An upright in a robot's turret carries one guide rail and the ball screw of a vertical slide. Datum: axis of the dowel in its foot; x toward the rail, y away from the screw, z up, in mm.

- Foot: stands on a plate, with M12 screws from below at x ±17, y ±10 and a 10 mm dowel at x 0, y 0.
- Rail: 28 wide, 695 long, base at x 30, starting at z 49; M8 screws every 80 from z 74. It needs a side to line up on.
- Screw: axis at x 0, y -73. Its two bearing blocks have their bases 50 from the axis, at z 111 to 151 and 646 to 744. They take M8 screws at x ±18, z 119.5, 138.5 and 658.5, and the lower one a 10 mm dowel at x 0, z 129.
- Drive belts pass at z 19 to 79 and need room out to y -17.
- A 10 mm peg for the housing at z 34, and an M16 lifting eye on top at z 744.
- Welded on: a 12 mm side plate at x -28, y 13 to 25, from the foot up to z 589, and two stop blocks on the face at y 25, at z 153 to 178 and 560 to 585.
- The screw pulls up with 5 kN at the lower block. The arm pulls the slide's carriage up at y -200, 127 mm from the screw, so the carriage also loads this rail and its twin on a second upright with a couple of 635 N m.
- 80 a year, indoors.

Rail and screw must stay parallel, so I put both seats on one solid bar and mill them in one clamping. The foot is milled square to them in that clamping too, or the upright would lean. The bar is S235, 60 x 50 mm, sawn to 746 mm for a finished 744 mm. It is milled after welding and stress relief, with 2 mm taken off the seats and the foot to remove distortion.

Milling the rail's seat leaves a 2 mm shoulder along one side, against which the rail is pushed. On the inner face, two grooves 2 mm deep seat the screw's blocks, which are bolted through the bar. A third groove, 8 mm deep, lets the belts pass.

That groove is the weakest place. The screw's 5 kN acts 77 mm from the remaining section's middle: 385 N m. The carriage's 635 N m bends the bar the same way. If this rail took all of it, 1,020 N m on 48 x 42 mm, beside the peg's hole, would give 72 MPa, and the direct pull adds 2.5 MPa. That is about a third of S235's yield strength, which suits a part chosen for stiffness.

The part in CadQuery (millimetres):

```python
"""Lift column: it carries a rail and the lift screw. The origin is on the axis of the foot's dowel; the sawn bar's middle lies at x 2."""

import math
import cadquery as cq


def corners(x, y, about=(0, 0)):
    return [(about[0] + i * x, about[1] + j * y) for i in (-1, 1) for j in (-1, 1)]


PITCH = {3: 0.5, 4: 0.7, 5: 0.8, 6: 1, 8: 1.25, 10: 1.5, 12: 1.75, 16: 2, 20: 2.5}
CLEAR = {3: 3.4, 4: 4.5, 5: 5.5, 6: 6.6, 8: 9, 10: 11, 12: 13.5, 20: 22}
PRESS = 0.03  # marks the hole of a pressed dowel, drawn this much small; it is reamed to 10 N7, 9.981 to 9.996
DOWEL = 10
LEAD_IN, REAMING_STOCK = 0.5, 0.3
SPOT = 1  # depth of a seat that is faced after welding
WELD_STOCK = 2  # milled off a stress-relieved weldment where a rail, a bearing block or a pivot's stack is seated
PEDESTAL_TOP = 775
SLEW_W = 40
SLEW_SEAT = 4
SLEW_Z = PEDESTAL_TOP - SLEW_SEAT
HUB_T = 22
HUB_Z = SLEW_Z + SLEW_W
DECK_Z = HUB_Z + HUB_T - SPOT
DECK_T = 20
DECK_TOP = DECK_Z + DECK_T
FRAME_Z = DECK_TOP - SPOT
SEAT_ROOM = 1
RAIL_W = 28
RAIL_PITCH = 80
COLUMN, COLUMN_W, COLUMN_X, COLUMN_Y, COLUMN_TOP = 60, 50, 245, 200, 1595
COLUMN_L = COLUMN_TOP - FRAME_Z
COLUMN_SCREWS = corners(17, 10)
BELT_WAY_Z, BELT_WAY_DEPTH = (870, 930), 8  # in a column's inner face, for the lift's belts
LIFT_RAIL_Z = 900
LIFT_RAIL_HOLES = [25 + RAIL_PITCH * k for k in range(9)]
CENTRE_HEIGHT = 50  # of a screw, over the seat that its blocks are bolted to
FIXED_LIP = 7
FIXED_B = 17
FLOAT_T = 25
FLOAT_BACK = 3
FIXED_DOWEL = (0, -15)
FIXED_BOLTS, FLOAT_BOLTS = corners(18, 9.5, FIXED_DOWEL), [(-18, FLOAT_T / 2 - FLOAT_BACK), (18, FLOAT_T / 2 - FLOAT_BACK)]
LIFT_SCREW = (COLUMN_X, COLUMN_Y - COLUMN_W / 2 + WELD_STOCK - CENTRE_HEIGHT, 995)
LIFT_THREAD = 505
HEAD_BLOCK_T = COLUMN_TOP - LIFT_SCREW[2] - LIFT_THREAD + FLOAT_BACK
PEG = (COLUMN_X, 885)


def bore(d, depth, sink=0, core=0, core_depth=0):
    """The solid of a drilled hole, from its mouth at the origin along +z."""
    profile = [(0, 0)]
    if sink:
        profile += [(sink / 2, 0), (d / 2, (sink - d) / 2)]
    else:
        profile += [(d / 2, 0)]
    profile += [(d / 2, depth)]
    if core:
        r = core / 2
        profile += [(r, depth), (r, core_depth), (0, core_depth + r / math.tan(math.radians(59)))]
    else:
        profile += [(0, depth)]
    return cq.Workplane("XZ").polyline(profile).close().revolve(360, (0, 0), (0, 1)).val()


def tapped(m, depth):
    """A blind tapped hole. depth: of the thread."""
    return bore(m, depth, core=round(m - PITCH[m] + 0.001, 1), core_depth=depth + 3 * PITCH[m])


def reamed(d, depth, blind=False):
    sink = round(d) + 2 * LEAD_IN
    if blind:
        return bore(d, depth, sink, round(d - REAMING_STOCK + 0.001, 1), depth + 0.5)
    return bore(d, depth, sink)


def drill(body, mouths, hole):
    """Cuts the hole into the body at each of the mouths, along their workplane's normal."""
    return body.cut(mouths.eachpoint(lambda at: hole.moved(at), True))


def block_bolts(thread_length):
    """Where a ball screw's two blocks are bolted: across the screw, and along it from its shoulder."""
    return FIXED_BOLTS + [(u, thread_length + v) for u, v in FLOAT_BOLTS]


COLUMN_SEAT = WELD_STOCK - COLUMN_W / 2
COLUMN_GROOVES = [(low - FRAME_Z, high - FRAME_Z, depth) for low, high, depth in (  # across the inner face: belts, fixed (lower) block, head (upper) block
    (*BELT_WAY_Z, BELT_WAY_DEPTH), (LIFT_SCREW[2] - 2 * FIXED_B - SEAT_ROOM, LIFT_SCREW[2] + FIXED_LIP + SEAT_ROOM, WELD_STOCK),
    (COLUMN_TOP - HEAD_BLOCK_T - SEAT_ROOM, COLUMN_TOP + SEAT_ROOM, WELD_STOCK))]
FAR_SHOULDER = RAIL_W / 2

# sawn bar, with the rail's seat milled up to its shoulder
bar = cq.Workplane("XY", origin=(WELD_STOCK, 0, 0)).box(COLUMN, COLUMN_W, COLUMN_L, centered=(True, True, False))
bar = bar.cut(
    cq.Workplane("XY", origin=(COLUMN / 2, FAR_SHOULDER - COLUMN_W, 0))
    .box(WELD_STOCK, COLUMN_W, COLUMN_L, centered=False)
)
for low, high, depth in COLUMN_GROOVES:
    bar = bar.cut(
        cq.Workplane("XY", origin=(WELD_STOCK, -COLUMN_W / 2, low))
        .box(COLUMN, depth, high - low, centered=(True, False, False))
    )

# rail screws
rail_seat = cq.Workplane(cq.Plane(origin=(COLUMN / 2, 0, 0), xDir=(0, -1, 0), normal=(-1, 0, 0)))
bar = drill(bar, rail_seat.pushPoints([(0, LIFT_RAIL_Z - FRAME_Z + z) for z in LIFT_RAIL_HOLES]), tapped(8, 14))

# outer face: peg and clamping holes
outer = cq.Workplane("XZ", origin=(0, COLUMN_W / 2, 0))
bar = drill(bar, outer.pushPoints([(0, PEG[1] - FRAME_Z)]), reamed(DOWEL - PRESS, COLUMN_W))
bar = drill(bar, outer.pushPoints([(-10, z) for z in (93, 290, 490)]), bore(8, COLUMN_W))

# top and foot
top = cq.Workplane(cq.Plane(origin=(0, 0, COLUMN_L), xDir=(1, 0, 0), normal=(0, 0, -1)))
bar = drill(bar, top.pushPoints([(0, 0)]), tapped(16, 30))
foot = cq.Workplane("XY")
bar = drill(bar, foot.pushPoints(COLUMN_SCREWS), tapped(12, 19))
bar = drill(bar, foot.pushPoints([(0, 0)]), reamed(DOWEL, 16, blind=True))

# seats of the lift screw's blocks; local x runs up the column
block_seat = cq.Workplane("ZX", origin=(0, COLUMN_SEAT, LIFT_SCREW[2] - FRAME_Z))
bar = drill(bar, block_seat.pushPoints([(v, u) for u, v in block_bolts(LIFT_THREAD)]), bore(CLEAR[8], COLUMN_W - WELD_STOCK))
bar = drill(bar, block_seat.pushPoints([(FIXED_DOWEL[1], FIXED_DOWEL[0])]), reamed(DOWEL - PRESS, COLUMN_W - WELD_STOCK))

result = bar
```
